Design the lower shell of a motorised prosthetic hand, closed from z 6.5 up by cover and knuckle block. From the wrist face's centre (x to fingers, y to thumb, z out of the back) it takes a 38 mm wrist adapter, 7 mm deep, with a 41 mm flange in its first millimetre, on four radial M2.5 screws; a drive cradle 69 mm wide, x 53 to 79.5, underside z -1.5, held with the block by M2.5 screws from below at x 76.5, y 0 and ±19.3; four motors behind it, 10 wide, 12 high, at y ±8.8 and ±25.8, z 3.3, on a 2 mm plate that reaches down to z -3.7; a circuit board at z 13.8 with M2 screws at x 34.4, y ±17.3; and a thumb bracket, x 7.5 to 28.5, swivelling 70 degrees about M3 screws along x at y 16, z -19; and two rubber pads, 10 by 8 mm, glued into its underside at x 62, y ±9. Below z 0 the folded fingers' first segments reach back to x 81.5 (outer) and 84.5 (inner), and their tips close up to the palm's underside as far back as x 50; leaning puts 100 N at x 60; 40 a year.

One shell has to locate wrist, drives and thumb, and forty a year rule out a mould. I print it in PETG with its open side up, and paint it.

The wall is 2 mm round the motors from x = 39 forward; behind that the sides are thicker, to carry the wrist's bending load and the board's posts. From x = 64 forward the inside stays solid below the cradle, which drops into a pocket with 0.2 mm of play; its three screws come up through deep counterbores. Leaning bends the thin floor behind that, so a 1.8 mm rib runs between the middle two motors and stops at z = -4, under them. On either side of the rib the pads' seats leave only about 1.4 mm of that floor from x = 57 to 64, just where the hand is leaned on.

The heel is the deepest part, because the thumb's swivel lies there. Its recess is cut so that the two flanks stop the bracket at both ends of the 70 degrees. The front pivot screw sits sunk in a boss, where a key reaches it along the hollow of the hand. Two 6.2 mm posts with heat-set inserts carry the board. Small tabs on the side walls engage the cover, so that it shares the wrist's bending load.

The part in CadQuery (millimetres):

```python
"""Palm."""

import math
import cadquery as cq

AXLE_FREE = 3.1
INSERT_LENGTH, INSERT_OVER = 4, 1  # a heat-set insert's hole is 1 wider than its thread; the knurl that melts into the wall is left off
CLEAR = {1.6: 1.8, 2: 2.4, 2.5: 2.9, 3: 3.4}
COUNTERBORE = {2: 4.3, 2.5: 5.1, 3: 6.2}
SHEET = 2  # the plate between motors and cradle
SHORT_PAD = (10, 8)
PAD_CORNER = 3
PALM_PAD_AT, PALM_PAD_Y, PALM_PAD_SLOPE = 62 - 12.8j, 9, 2
PALM_ROWS = [(0, 24.5, 18, 16.6, 24.5, 0, -24.5, 2, 0), (6, 24.5, 18, 16.6, 24.5, 0, -24.5, 2, 0), (13, 24.5, 24, 16.6, 29, 2, -25.5, 2.1, 0.4),
             (21, 24.3, 30.5, 16.6, 34.5, 4, -25.5, 2.3, 0.8), (29, 24.2, 34, 16.8, 38, 5, -23, 2.6, 0.8), (45, 24, 36, 17, 40, 5, -16, 2.9, 0.4),
             (56, 23.7, 36.8, 17.1, 40.3, 5, -13.7, 3, 0.1), (69, 23.2, 37.5, 17.2, 40.5, 5, -13.3, 3, 0), (78, 22.5, 38, 17.2, 40.5, 5, -9.8, 2.8, 0),
             (85, 21.9, 38, 17, 40.5, 5, -2, 2.4, 0), (90, 21.5, 38, 16.8, 40.5, 5, 0, 2.2, 0)]
BELLY = [(165, 0), (148, 0.1), (132, 0.13), (116, 0.07), (102, 0.02)]  # angle from the back, share by which the flank is drawn in
BELLY_STEPS = [-64, -59, -54, -46, -37, -28, -18, -8, 0, 8, 18, 28, 37, 46, 54, 59, 64]  # distance round the section at each of its points
PALM_WALL, CREASE_BLEND, SPLIT_Z, ROOM_FROM, ROOM_TO = 2, 2.4, 6.5, 7, 64
TAB_X, TAB_Y, TAB_H, TAB_LEAN, TAB_WALL = (30, 36), (33.7, 35.9), 3, 1.2, 2.7  # they pass the wrist's bending load from palm to cover
NECK_X, NECK_Y, RIB_Y, ENCODER_PLAY = 25.7, 24.3, 32.7, 0.6  # the neck's thick walls; the ribs under the tabs; the neck's room round the outer encoders
WEB_Y = 19.3  # midway between the guides of an inner and an outer finger's nut
BLOCK_SCREWS, BLOCK_SEAT_Z, BLOCK_SCREW_L = [(76.5, y) for y in (-WEB_Y, 0, WEB_Y)], -5.6, 16
PALM_FRONT = 84.3  # the palm's front rim ends in a flat, not in a feather edge
KEEL_FROM, KEEL_T, KEEL_Z = 30, 1.8, -4  # a rib between the middle actuators stiffens the floor
FINGERS = {"index": (92.5, 32, 8.5, -1), "middle": (95.5, 11, 12, 1), "ring": (95.5, -11, 12, -1), "little": (92.5, -32, 8.5, 1)}
LEVER = 6.4 - 6.4j
LINK_OFFSET, LINK_EYE_R, LINK_WAY = 2, 2.2, 3  # pull links of the outer and the inner fingers
SEAT_X = -6.5
DRIVE_X, DRIVE_Z, SCREW_TO_LINK, FINGER_SPINDLE_L = 51, 3.3, 4.2, 25  # the motors' faces and axes
CRADLE_HALF = 34.5
CRADLE_Z = -1.5
CRADLE_CORNERS = (0.5, 3)
CRADLE_PLAY = 0.2
THRUST_WALL = 3.5
SWIVEL_Y, SWIVEL_Z, SWIVEL_DROP, SWIVEL_RANGE = 16, -19, 16.5, 70  # swivel
HINGE_X = (7.5, 28.5)
HINGE_GAP = (12, 23)
HINGE_R = 4
HINGE_PLAY = 0.3
LEAD_SLOT = (9, 3.6)  # the thumb's lead crosses the swivel's axis, so that swivelling only bends it; the slot passes its plug
CLAMP_X = 34
CLAMP_BOSS_R = 5.4
CLAMP_SUNK = 5
WASHER_D = 7
GEARBOX_L, CAN_L, ENCODER_T, ENCODER_CAP = 9, 15, 1, (8, 3.5)
ADAPTER_D = 38
ADAPTER_L = 7
FLANGE_D = 41
FLANGE_L = 1
WRIST_SCREW_X = 4
PALM_SCREWS = (-112, 112, -162, 162)
WRIST_SCREWS = [(angle, 2.5, 23) for angle in PALM_SCREWS]  # angle, thread, radius of the seat
BOARD_Z = 13.8
BOARD_SCREWS = [(34.4, -17.3), (34.4, 17.3)]
BOARD_POST_D = 6.2
UP = (0, 0, 1)
DOWN = (0, 0, -1)


def smooth(rows, count):
    """Rows at even steps of x, on curves that pass through the given ones and never overshoot them."""
    rates = [[(v - u) / (b[0] - a[0]) for u, v in zip(a, b)] for a, b in zip(rows, rows[1:])]
    slopes = [rates[0], *([2 * p * q / (p + q) if p * q > 0 else 0 for p, q in zip(a, b)] for a, b in zip(rates, rates[1:])), rates[-1]]
    out = []
    for i in range(count):
        x = rows[0][0] + (rows[-1][0] - rows[0][0]) * i / (count - 1)
        k = max(j for j in range(len(rows) - 1) if rows[j][0] <= x + 1e-9)
        h = rows[k + 1][0] - rows[k][0]
        t = (x - rows[k][0]) / h
        out.append([(1 + 2 * t) * (1 - t) ** 2 * a + t * (1 - t) ** 2 * h * p + t * t * (3 - 2 * t) * b + t * t * (t - 1) * h * q
                    for a, b, p, q in zip(rows[k], rows[k + 1], slopes[k], slopes[k + 1])])
    return out


def full(angle, n):
    """The point of a unit superellipse at an angle from its top."""
    s, c = math.sin(math.radians(angle)), math.cos(math.radians(angle))
    r = (abs(s) ** n + abs(c) ** n) ** (-1 / n)
    return r * s, r * c


def flip(v):
    return cq.Vector(v.x, -v.y, v.z)


def palm_section(x, top, crease_y, crease_z, half, mid, bottom, n, hollow):
    """An arched back, a blended crease at each side, and the belly."""
    crease = cq.Vector(x, crease_y, crease_z)
    back = cq.Edge.makeThreePointArc(flip(crease), cq.Vector(x, 0, top), crease)
    side = cq.Edge.makeTangentArc(cq.Vector(x, half, mid), cq.Vector(0, 0, 1), crease)
    on_side, on_back = 1 - CREASE_BLEND / side.Length(), 1 - CREASE_BLEND / back.Length()
    spread = math.sqrt((mid - bottom) / half)  # keeps the points of a shallow belly apart
    rays = [(turned(1, angle), share) for angle, share in BELLY]
    units = [(full(heading(complex(ray.real, ray.imag * spread)), n), 1 - share * hollow) for ray, share in rays]
    flank = [*(cq.Vector(x, half * y * f, mid + (mid - bottom) * z * f) for (y, z), f in units),
             side.positionAt(0), side.positionAt(on_side / 2), side.positionAt(on_side)]
    ends = [side.positionAt(on_side), back.positionAt(on_back)]
    ways = [side.tangentAt(on_side), back.tangentAt(on_back) * -1]
    return cq.Wire.assembleEdges([
        cq.Edge.makeSpline([*map(flip, flank[::-1]), cq.Vector(x, 0, bottom), *flank], parameters=BELLY_STEPS),
        cq.Edge.makeSpline(ends, tangents=ways),
        cq.Edge.makeSpline([back.positionAt(on_back + (1 - 2 * on_back) * k / 4) for k in range(5)], parameters=list(range(5))),
        cq.Edge.makeSpline([flip(p) for p in ends[::-1]], tangents=[flip(w) * -1 for w in ways[::-1]]),
    ])


def palm_skin():
    return cq.Solid.makeLoft([palm_section(*r) for r in smooth(PALM_ROWS, 19)])


def palm_room():
    rows, inner = smooth(PALM_ROWS, 19), []
    for before, (x, top, crease_y, crease_z, half, mid, bottom, n, hollow), after in zip(rows, rows[1:], rows[2:17]):
        wall = PALM_WALL * math.hypot(1, (after[4] - before[4]) / (after[0] - before[0]))
        inner.append((x, top - PALM_WALL, crease_y - 0.85 * wall, crease_z - 0.8 * PALM_WALL, half - wall, mid, bottom + PALM_WALL, n, hollow))
    return cq.Solid.makeLoft([palm_section(*r) for r in inner])


def box(x, y, z):
    """A block between two values on each axis."""
    (x0, x1), (y0, y1), (z0, z1) = sorted(x), sorted(y), sorted(z)
    return cq.Solid.makeBox(x1 - x0, y1 - y0, z1 - z0, cq.Vector(x0, y0, z0))


def rod(a, b, d):
    a, b = cq.Vector(a), cq.Vector(b)
    return cq.Solid.makeCylinder(d / 2, (b - a).Length, a, b - a)


def group(shapes):
    return cq.Workplane().add(list(shapes))


def both(size):
    return -size, size


def xy(point):
    return point.real, point.imag


def turned(point, angle):
    return point * complex(math.cos(math.radians(angle)), math.sin(math.radians(angle)))


def heading(point):
    return math.degrees(math.atan2(point.imag, point.real))


def insert_hole(mouth, way, thread):
    return rod(mouth, cq.Vector(mouth) + cq.Vector(way) * (INSERT_LENGTH + 1.5), thread + INSERT_OVER)


def screw_hole(seat, way, thread, depth, sunk):
    """A clearance hole from the head's seat along the screw, and the counterbore behind it."""
    seat, way = cq.Vector(seat), cq.Vector(way)
    return [rod(seat, seat + way * depth, CLEAR[thread]), rod(seat, seat - way * sunk, COUNTERBORE[thread])]


def radial(angle):
    """The way out from the arm's axis, at an angle from the back toward the thumb."""
    return cq.Vector(0, math.sin(math.radians(angle)), math.cos(math.radians(angle)))


def wrist_screw(angle, radius):
    return cq.Vector(WRIST_SCREW_X, 0, 0) + radial(angle) * radius, radial(angle) * -1


def wrist_screw_holes():
    return [hole for angle, d, radius in WRIST_SCREWS for hole in screw_hole(*wrist_screw(angle, radius), d, 5, 5)]


def slab(size, corner, z0, z1):
    """A rectangle with round corners, between two heights."""
    return cq.Workplane("XY", origin=(0, 0, z0)).rect(*size).extrude(z1 - z0).edges("|Z").fillet(corner).val()


def pad_seat(size):
    """z = 0 is its floor."""
    return slab((size[0] + 0.3, size[1] + 0.3), PAD_CORNER + 0.15, 0, 4)


SWIVEL = cq.Location((0, SWIVEL_Y, SWIVEL_Z), (1, 0, 0), -SWIVEL_DROP)
BEHIND_WRIST = cq.Location((0, 0, 0), (0, 1, 0), 90)  # a turned piece's Z lies along the arm
LEAD_WAY = SWIVEL * cq.Location((sum(HINGE_GAP) / 2, 0, 0), (1, 0, 0), 90 - SWIVEL_RANGE / 2)  # its Z leads into the palm
THRUST_X = DRIVE_X + FINGER_SPINDLE_L
CRADLE_X = DRIVE_X + SHEET, THRUST_X + THRUST_WALL
MOTOR_FACES = cq.Location((DRIVE_X, 0, DRIVE_Z)) * BEHIND_WRIST  # its Z lies along the fingers' lead screws


def beneath(point, y, angle):
    """The place of a pad under a face in a finger's plane."""
    return cq.Location((point.real, y, point.imag), (0, 1, 0), -angle) * cq.Location((0, 0, 0), (1, 0, 0), 180)


PALM_PADS = [beneath(PALM_PAD_AT, y, PALM_PAD_SLOPE) for y in both(PALM_PAD_Y)]


class Finger:
    """The frames of one finger as drawn."""

    def __init__(self, x, y, z, side):
        self.x, self.y, self.z = x, y, z
        self.inner, self.out = abs(y) < 20, math.copysign(1, y)
        self.link_y = y + side * LINK_OFFSET
        self.screw_y = self.link_y - self.out * SCREW_TO_LINK
        self.motor = MOTOR_FACES * cq.Location((0, self.screw_y, 0))


HAND = INDEX, MIDDLE, RING, LITTLE = [Finger(*sizes) for sizes in FINGERS.values()]


def cradle_room(play):
    (rear, front), (small, large) = CRADLE_X, CRADLE_CORNERS
    block = box((rear - play, front + play), both(CRADLE_HALF + play), (CRADLE_Z, SPLIT_Z))
    return cq.Workplane(obj=block).edges("|Z and <X").fillet(small + play).edges("|Z and >X").fillet(large + play)


def encoder_rooms():
    """The outer motors' encoders reach into the neck's walls."""
    half, rear = ENCODER_CAP[0] / 2 + ENCODER_PLAY, -GEARBOX_L - CAN_L - ENCODER_T
    return [slab((2 * half, 2 * half), 1, rear - ENCODER_CAP[1] - ENCODER_PLAY, rear).moved(f.motor) for f in (INDEX, LITTLE)]


def finger_room(f, headroom):
    """What a finger and its link need of the palm's front."""
    recess = [(SEAT_X, 20), (SEAT_X, -1), (-11.2, -8.6), (-11.2, -50), (10, -50), (10, 20)]
    y0, y1 = (0, (MIDDLE.y + INDEX.y) / 2) if f.inner else ((MIDDLE.y + INDEX.y) / 2, 50)
    front = cq.Workplane("XZ", origin=(f.x, f.out * y0, f.z)).polyline(recess).close().extrude(-f.out * (y1 - y0)).val()
    way = box((THRUST_X, f.x), (f.link_y - LINK_WAY / 2, f.link_y + LINK_WAY / 2), (CRADLE_Z, f.z + LEVER.imag + LINK_EYE_R + headroom))
    return [front, way]


def adapter_seat():
    return [rod((-1, 0, 0), (ADAPTER_L + 0.2, 0, 0), ADAPTER_D + 0.2), rod((-1, 0, 0), (FLANGE_L, 0, 0), FLANGE_D + 0.4)]


def swivel_room():
    """The recess in which the thumb's bracket swings, in the swivel's frame; its two flanks are the stops."""
    low = [turned(p, -SWIVEL_RANGE) for p in (complex(40, -HINGE_R), complex(0, -HINGE_R))]
    length = HINGE_X[1] - HINGE_X[0] + HINGE_PLAY
    return (
        cq.Workplane("YZ", origin=(HINGE_X[0] - HINGE_PLAY, 0, 0))
        .polyline([(0, HINGE_R), xy(low[1]), xy(low[0]), (40, HINGE_R)]).close().extrude(length)
        .moveTo(0, 0).circle(HINGE_R + 0.3).extrude(length)
        .val()
    )


def tabs():
    """Their front faces lean, as the cover swings down about its tongue."""
    (rear, front), (inner, outer), top = TAB_X, TAB_Y, SPLIT_Z + TAB_H
    outline = [(rear, SPLIT_Z), (front, SPLIT_Z), (front - TAB_LEAN, top), (rear, top)]
    return [cq.Workplane("XZ", origin=(0, side * inner, 0)).polyline(outline).close().extrude(-side * (outer - inner)).val() for side in (-1, 1)]


def tab_bosses(z):
    """The neck's thick walls, and the ribs under the tabs."""
    return [box((0, x), (side * y, side * 50), z) for x, y in ((NECK_X, NECK_Y), (TAB_X[1] + TAB_WALL, RIB_Y)) for side in (-1, 1)]


def revolved(profile):
    return cq.Workplane("XZ").polyline(profile).close().revolve(360, (0, 0, 0), (0, 1, 0)).val()


mouth = CLAMP_X + CLAMP_SUNK
hinge_housing = box((0, ROOM_TO), (SWIVEL_Y - 6, 50), (-40, SWIVEL_Z + 6.5))
keel = box((KEEL_FROM, ROOM_TO + 1), both(KEEL_T / 2), (-40, KEEL_Z))
post_ribs = [rod((x, y, -40), (x, y, KEEL_Z), 7.5).fuse(box((NECK_X - TAB_WALL, x + 3.75), (y, 3 * y), (-40, KEEL_Z))) for x, y in BOARD_SCREWS]
# the swivel's screw lies sunk in the front of the heel, where a key reaches it along the hollow of the hand
clamp_boss = revolved([(0, HINGE_X[1]), (CLAMP_BOSS_R, HINGE_X[1]), (CLAMP_BOSS_R, mouth - 2), (CLAMP_BOSS_R - 0.6, mouth), (0, mouth)])
swivel = [swivel_room().moved(SWIVEL), rod((-1, 0, 0), (CLAMP_X, 0, 0), AXLE_FREE).moved(SWIVEL),
          rod((CLAMP_X, 0, 0), (90, 0, 0), WASHER_D + 0.4).moved(SWIVEL), slab(LEAD_SLOT, 1, 0, 14).moved(LEAD_WAY)]
screw_holes = [*(insert_hole((x, y, BOARD_Z), DOWN, 2) for x, y in BOARD_SCREWS), *wrist_screw_holes(),
               *(hole for x, y in BLOCK_SCREWS for hole in screw_hole((x, y, BLOCK_SEAT_Z), UP, 2.5, BLOCK_SCREW_L, 35))]
room = (
    cq.Workplane(obj=palm_room())
    .intersect(group([box((ROOM_FROM, ROOM_TO), both(50), (-40, 12))]))
    .cut(group([hinge_housing, keel, *post_ribs, *tab_bosses((-40, 20))]))
)
palm = (
    cq.Workplane(obj=palm_skin())
    .union(group([rod((0, 0, 0), (HINGE_X[0] + 1, 0, 0), 2 * HINGE_R - 1).moved(SWIVEL)]))
    .union(group([clamp_boss.moved(SWIVEL * BEHIND_WRIST)]))
    .cut(group([box((-1, 100), both(50), (SPLIT_Z, 40)), box((PALM_FRONT, 100), both(50), both(40))]))
    .cut(room)
    .union(group(tabs()))
    .union(group(rod((x, y, KEEL_Z), (x, y, BOARD_Z), BOARD_POST_D) for x, y in BOARD_SCREWS))
    .cut(cradle_room(CRADLE_PLAY))
    .cut(group([*adapter_seat(), *encoder_rooms(), *(cut for f in HAND for cut in finger_room(f, 5))]))
    .cut(group([*swivel, *screw_holes, *(pad_seat(SHORT_PAD).moved(place) for place in PALM_PADS)]))
)

result = palm
```
